A robot vacuum of 0.83 kg runs into furniture at 0.2 m/s, and this piece takes the blow and passes it to two levers. It wraps the nose of a rounded-square body, 228 mm wide with its nose at x −128 (x from the body's centre, z from the floor), back to x −59. It slides 2.5 mm rearward, or 3.3 mm at one end alone. It rides on a chassis lip whose top is at z 6.9, and passes over a housing whose top edge is at z 29, x −116.6 at the nose and y ±105.1 at the sides. The lever tips stand at x −115.5, y ±70, z 10.7 to 13.7. A lower strip meets it at z 4.6 and sends up four posts, 4.6 mm thick and ending at z 15.5, with 2 mm screws, at (−120.5, ±42) and (−80.3, ±108). Nothing may rise above z 32. 30,000 are needed a year.

The blow is mild, ½ × 0.83 × 0.2² = 17 mJ, so shape matters more than strength. I injection mould it in ABS, parted at its foot.

Along the nose the wall is 2.4 mm at the foot and 1.8 mm at the rim. At rest a flange reaches inward to 0.7 mm short of the housing's edge. A push of 2.5 mm carries it 1.8 mm over the housing at the nose, and its underside at z 29.4 leaves 0.4 mm to slide. At both ends the inside leans 3° like the outside, so that the mould halves can shut on each other there.

Ribs 1 mm thick end at z 6.9 and carry the bumper on the lip. Two small plates, backed by webs, meet the levers at y ±70.

The posts come up to z 15.5, so the screw bosses need to reach only half way down from the rim. They are 4 mm thick, and webs tie them to the wall.

The model, in CadQuery:

```python
"""Bumper."""

import math
import cadquery as cq

RIGHT, LEFT = SIDES = (1, -1)
PIN_DRAFT = 0.7
SHUT_DRAFT = 3  # of the edges along which a mould's halves shut on each other
ROOT_R = 0.5
HALF_LENGTH, HALF_WIDTH, BOW_R, CORNER_R = 128, 114, 500, 48
RIM = 30.8
SKIRT_LEAN = 3.3
EDGE_R = 1.2
SHOULDER_SLANT = 15
SMALL_PILOT = 1.6
SLIM_BOSS, RELIEF = 4, 0.4  # bosses behind the glossy faces, and how far the skin is thinned at their root against sink
STROKE = 2.5
BUMPER_END_X, BUMPER_FOOT, FLANGE_INSET, FLANGE_UNDER = -59, 4.6, 8.2, 29.4
BUMPER_WALL, BUMPER_RIM, BUMPER_CHEEK_X = 2.4, 1.8, -64  # at the foot and at the top; where the thicker ends begin
STRIP_SCREWS = [(x, s * y) for x, y in ((-120.5, 42), (-80.3, 108)) for s in SIDES]
COLLAR_TOP = 6.9
BUMPER_RIB, POST_D, POST_TOP = 1, 4.6, 15.5  # the strip's posts meet the bumper's bosses half way
LIP_END_X = -68
RIB_INSET = 6.5
LEVER_X, LEVER_Y, LEVER_Z, LEVER_THICK = -96.5, 30, 12.2, 3  # the levers reach outward, to the corners
LEVER_ARM = 40
LEVER_NOSE = 17.5
LEVER_TIP_R = 1.5


def tan(degrees):
    return math.tan(math.radians(degrees))


def polar(r, degrees, x=0, y=0):
    return x + r * math.cos(math.radians(degrees)), y + r * math.sin(math.radians(degrees))


def symmetric(points):
    """A half outline and its image across the centre line."""
    return points + [(x, -y) for x, y in reversed(points)]


def plan(inset=0, shift=0, z=0):
    """The rounded square: bowed nose and tail, straight sides; shift moves it toward the tail."""
    cy, r = HALF_WIDTH - CORNER_R, CORNER_R - inset
    turn = math.degrees(math.asin(cy / (BOW_R - CORNER_R)))
    cx = polar(BOW_R - CORNER_R, turn, HALF_LENGTH - BOW_R)[0]
    (ax, ay), (bx, by) = polar(r, turn, cx, cy), polar(r, 45, cx, cy)
    return (
        cq.Workplane("XY", origin=(shift, 0, z))
        .moveTo(cx, cy + r)
        .threePointArc((bx, by), (ax, ay))
        .threePointArc((HALF_LENGTH - inset, 0), (ax, -ay))
        .threePointArc((bx, -by), (cx, -cy - r))
        .lineTo(-cx, -cy - r)
        .threePointArc((-bx, -by), (-ax, -ay))
        .threePointArc((inset - HALF_LENGTH, 0), (-ax, ay))
        .threePointArc((-bx, by), (-cx, cy + r))
        .close()
    )


def drafted_plan(inset, z0, z1, draft, shift=0):
    """The solid of a plan that is true at z0 and narrows by the draft on its way to z1."""
    foot = plan(inset, shift, z0).val()
    top = plan(inset + (z1 - z0) * tan(draft), shift, z1).val()
    return cq.Workplane(obj=cq.Solid.makeLoft([foot, top], True))


def leaning(points, z0, z1, lean):
    """A prism that leans toward the nose."""
    outline = cq.Wire.makePolygon([(x, y, z0) for x, y in points], close=True)
    return cq.Workplane(obj=cq.Solid.extrudeLinear(outline, [], cq.Vector(-lean, 0, z1 - z0)))


def rib(x, y, length, width, angle=0, z0=COLLAR_TOP, z1=RIM - BUMPER_RIM + 0.3, draft=0.5):
    """A rib that is true at its free edge, z0, and widens by the draft toward its root, z1."""
    grow = 2 * (z1 - z0) * tan(draft)
    root = cq.Plane(origin=(x, y, z1), xDir=(*polar(1, angle), 0), normal=(0, 0, -1))
    return cq.Workplane(root).rect(length + grow, width + grow).extrude(z1 - z0, taper=draft)


LEVER_TOP = LEVER_Z + LEVER_THICK / 2
LEVER_TIP_Y = LEVER_Y + LEVER_ARM


def bumper_room():
    """The hollow under the flange, which is thinner where it passes over the shell; at both ends the wall leans in as its outside does"""
    under, half = RIM - BUMPER_RIM, HALF_WIDTH - BUMPER_WALL
    front = leaning(
        symmetric([(BUMPER_CHEEK_X, 150), (-150, 150)]), BUMPER_FOOT, RIM, (RIM - BUMPER_FOOT) * tan(1)
    )
    top = half - (under - BUMPER_FOOT) * tan(SHUT_DRAFT)
    cheeks = (
        cq.Workplane("YZ", origin=(BUMPER_CHEEK_X - 4, 0, 0))
        .polyline([(-half, BUMPER_FOOT), (half, BUMPER_FOOT), (top, under), (-top, under)])
        .close()
        .extrude(4 - BUMPER_CHEEK_X)
        .edges("|X and >Z")
        .fillet(ROOT_R)
    )
    return (
        drafted_plan(BUMPER_WALL, BUMPER_FOOT, under, 1.5)
        .faces(">Z")
        .edges()
        .fillet(ROOT_R)
        .intersect(front)
        .union(cheeks)
        .union(drafted_plan(FLANGE_INSET - 0.4, under, FLANGE_UNDER, SHUT_DRAFT))
    )


def outer_edge(e):
    """The outer edges of the rim, and the upright corners at both ends."""
    c = e.Center()
    if c.z > RIM - 0.01:
        return abs(c.y) > HALF_WIDTH - 15 or c.x < BUMPER_END_X - 20
    return abs(c.y) > HALF_WIDTH - 2 and BUMPER_FOOT + 1 < c.z < RIM - 1 and c.x > BUMPER_END_X - 2


under = RIM - BUMPER_RIM
pusher = LEVER_X - LEVER_NOSE - LEVER_TIP_R - (LEVER_TOP - COLLAR_TOP) * tan(0.5)

# the skirt, between slanted ends
slant = tan(SHOULDER_SLANT)
ends = leaning(
    symmetric([
        (BUMPER_END_X - 20 * slant, HALF_WIDTH - 20),
        (BUMPER_END_X + 10 * slant, HALF_WIDTH + 10),
        (-150, HALF_WIDTH + 10),
    ]),
    BUMPER_FOOT,
    RIM,
    (RIM - BUMPER_FOOT) * tan(1) / math.cos(math.radians(SHOULDER_SLANT)),
)
body = drafted_plan(0, BUMPER_FOOT, RIM, SKIRT_LEAN - 0.3 - 0).intersect(ends)
body = body.edges().filter(outer_edge).fillet(EDGE_R)
body = body.cut(bumper_room())
body = body.cut(plan(FLANGE_INSET, STROKE, FLANGE_UNDER).extrude(RIM - FLANGE_UNDER))
within = plan(4, z=RIM - 1).extrude(2).solids().val()
body = body.edges().filter(lambda e: e.Center().z > RIM - 0.01 and within.isInside(e.Center())).fillet(0.5)

# ribs that ride on the chassis lip, pushers for the levers, bosses with their webs
ribs = rib(-120, 0, 20, BUMPER_RIB)
for s in SIDES:
    ribs = ribs.union(rib(-101, s * 92, math.hypot(22, 22) + BUMPER_RIB, BUMPER_RIB, -45 * s))
    ribs = ribs.union(rib(LIP_END_X - 4.6, s * 110, BUMPER_RIB, 10))
ribs = ribs.cut(drafted_plan(RIB_INSET, COLLAR_TOP, under + 0.3, 0.5, 1))
for s in SIDES:
    ribs = ribs.union(rib(pusher - 8, s * LEVER_TIP_Y, 15, BUMPER_RIB))
    ribs = ribs.union(rib(pusher - BUMPER_RIB / 2, s * (LEVER_TIP_Y + 0.5), BUMPER_RIB, 5.4))
for x, y in STRIP_SCREWS[:2]:
    ribs = ribs.union(rib(x - 5, y, 10, BUMPER_RIB))
for x, y in STRIP_SCREWS[2:]:
    ribs = ribs.union(rib(x, y + math.copysign(5, y), BUMPER_RIB, 10))
body = body.union(ribs.intersect(plan(2.1, z=COLLAR_TOP).extrude(under + 0.3 - COLLAR_TOP)))

posts = (
    cq.Workplane("XY", origin=(0, 0, COLLAR_TOP))
    .pushPoints(STRIP_SCREWS)
    .circle((POST_D + 0.2) / 2)
    .extrude(POST_TOP - COLLAR_TOP, taper=0.5)
)
bosses = (
    cq.Workplane("XY", origin=(0, 0, POST_TOP))
    .pushPoints(STRIP_SCREWS)
    .circle(SLIM_BOSS / 2)
    .extrude(under + 0.3 - POST_TOP, taper=-0.5)
)
body = body.cut(posts).union(bosses)

# pilot holes for thread-forming screws, with their lead-in
r, bottom = SMALL_PILOT / 2 + 0.04, under + RELIEF
pilot = (
    cq.Workplane("XZ")
    .polyline([
        (0, POST_TOP),
        (r + 0.3, POST_TOP),
        (r, POST_TOP + 0.3),
        (r - (bottom - POST_TOP) * tan(PIN_DRAFT), bottom),
        (0, bottom),
    ])
    .close()
    .revolve(360, (0, 0), (0, 1))
)
for x, y in STRIP_SCREWS:
    body = body.cut(pilot.translate((x, y, 0)))

result = body
```
